This is the right-hand narrow side of a vacuum gate valve's flat housing, and the gate's carriage rolls along it. Sideways sizes are from the upright centreline, heights from the port's centre.

- Two walls, 25.4 mm apart, end at 120 mm sideways and run from 124.5 mm below to 408 mm above.
- The floor bar butts against this part at 112 mm. Its top lies 116.5 mm below. A rebate along its rear top edge, 1 mm deep, reaches down to 119.7 mm below and must run on into this part's.
- The rollers are 24 mm across and 8 mm wide, with rims at 113.7 mm. They run 5.5 mm off the middle towards the seat, enter from above, and their centres go down to 102.7 mm below. This part must guide them to 0.2 mm on each flank.
- A metal gasket seals across the top end at 117 mm.

If the gate jams near the top, a roller presses with about 1.2 kN. The rear wall goes on last, reachable only from outside, and no lap may trap air. 400 a year, baked at 250 °C with the gate open and 200 °C with it shut.

Sawn 304 flat bar, 7.94 × 25.4 × 532.5 mm, fills the space between the walls and is milled for a track and a rebate.

The track is 8.4 mm wide and 2 mm deep. Its flanks hold the 8 mm rollers with 0.2 mm play each side, and 0.4 mm stays free under the rims. The mouth flares to 11.4 mm, so the rollers find their way in. The lower end is blind, 2 mm above the floor, so the floor's weld meets a flat face. Under the track 5.94 mm remains. Taking 25 mm of its length as a beam between the walls, 1.2 kN gives 1,200 × 25.4/4 ÷ (25 × 5.94²/6) = 52 MPa.

The rear wall is welded from the narrow side. A rebate 3.18 mm wide and 1 mm deep leaves a land of 4.76 mm, which the weld can penetrate fully. What lies behind it is open to the vacuum and traps nothing. Track and rebate both end short of the gasket's line.

The model, in FreeCAD:

```python
"""Side bar. x runs outward from its inner face, 112.06 mm from the upright centreline; y runs to the rear from the middle
between the walls; z runs up from its lower end, 124.5 mm below the port's centre."""

import FreeCAD as App
import Part
from FreeCAD import Vector

BODY_BOTTOM = 2.5
BODY_TOP = 535
WALL_T = 4.76
ROOM = 25.4
BAR_T = 7.94
TRACK_DEEP = 2
TRACK_PLAY = 0.2
TRACK_END = 2
TRACK_FLARE = (1.5, 10)
REBATE_W, REBATE_DEEP = BAR_T - WALL_T, 1  # opens the lap under the rear wall, as far as its weld reaches
CARRIAGE_T = 7.6
EAR_T = 4.3
ROLLER_W = 8
AXLE_COLLAR = (11, 1)
EAR_Y = CARRIAGE_T / 2 - EAR_T
ROLLER_Y = EAR_Y - AXLE_COLLAR[1]


def track():
    """Corners (y, z) of a roller track, from its blind end above the floor to its flared mouth"""
    middle, half, top, (flare, run) = ROLLER_Y - ROLLER_W / 2, ROLLER_W / 2 + TRACK_PLAY, BODY_TOP - BODY_BOTTOM, TRACK_FLARE
    flank = [(half, BAR_T + TRACK_END), (half, top - run), (half + 2 * flare, top + run)]
    return [(middle + y, z) for y, z in flank] + [(middle - y, z) for y, z in flank[::-1]]


def rebate(hand):
    """Corners (z, x) of a side bar's rebate, which ends with that of the floor bar"""
    low, high = BAR_T - REBATE_W, BODY_TOP - BODY_BOTTOM + BAR_T
    return [(low, hand * REBATE_W), (low, -hand * BAR_T), (high, -hand * BAR_T), (high, hand * REBATE_W)]


hand = 1

bar = Part.makeBox(BAR_T, ROOM, BODY_TOP - BODY_BOTTOM, Vector((hand - 1) * BAR_T / 2, -ROOM / 2, 0))

points = [Vector(-TRACK_DEEP, y, z) for y, z in track()]
way = Part.Face(Part.makePolygon(points + points[:1])).extrude(Vector(2 * TRACK_DEEP, 0, 0))
blind_end = [e for e in way.Edges
             if e.BoundBox.XLength > TRACK_DEEP and e.CenterOfMass.z < BAR_T + TRACK_END + 0.01]
way = way.makeFillet(4, blind_end)
bar = bar.cut(way)

points = [Vector(x, ROOM / 2 - REBATE_DEEP, z) for z, x in rebate(hand)]
lap = Part.Face(Part.makePolygon(points + points[:1])).extrude(Vector(0, 2 * REBATE_DEEP, 0))
lap = lap.makeFillet(3, [e for e in lap.Edges if e.BoundBox.YLength > REBATE_DEEP])
bar = bar.cut(lap)

result = bar
Part.show(result)
```
